Thin ABS covers close the sides of an instrument's case and must show no screws outside. This small part joins a cover's inner face to the steel wall behind it.

- Datum: the axis of a 4.5 mm hole in the wall, which is 2 mm thick. An M4 x 12 screw comes through it from the far side.
- The cover's skin stands square to the wall, 12.3 mm from that axis. It leans toward the axis by 1° as it leaves the wall.
- The skin is flat for at least 40 mm along the wall.
- The part stays on the cover when the cover comes off, several times in its life.
- Pulling the cover away from the wall loads each part with 50 N.
- Indoors, 15 to 35 °C.
- 1,800 a year.

Because the part stays on an ABS cover, ABS is the natural material: one solvent cement welds both. I mill it from 12 mm sheet as a block of 30 x 20 mm with 2 mm corners. It must not be cut by laser: ABS this thick melts and chars, can catch fire, and gives off hydrogen cyanide.

The hole lies 12 mm from the bonded edge, which leaves 0.3 mm for cement at the wall and a little under 0.1 mm at the far side, where the skin leans in. The hole is tapped M4 right through. The screw enters by 10 mm, so its tip stays inside the block.

The bonded face is 26 x 12 mm between the rounded corners. A pull of 50 N acts 12 mm away from it, so the joint is peeled as well as sheared: 50 x 12 / (26 x 12²/6) = 1 MPa at its edge, and 0.16 MPa in shear. That is why the block is 12 mm thick; a 6 mm one would see four times the peeling stress.

The model, in FreeCAD:

```python
"""Shell lug."""

import FreeCAD as App
import Part
from FreeCAD import Vector

LUG_T, LUG_LONG, LUG_DEEP, LUG_HOLE = 12, 30, 20, 12


def make_shell_lug():
    lug = Part.makeBox(LUG_LONG, LUG_DEEP, LUG_T, Vector(-LUG_LONG / 2, LUG_HOLE - LUG_DEEP, 0))
    upright = [e for e in lug.Edges if abs(e.Vertexes[0].Z - e.Vertexes[-1].Z) > LUG_T / 2]
    lug = lug.makeFillet(2, upright)
    return lug.cut(Part.makeCylinder(2, LUG_T + 2, Vector(0, 0, -1)))  # M4


result = make_shell_lug()
Part.show(result)
```
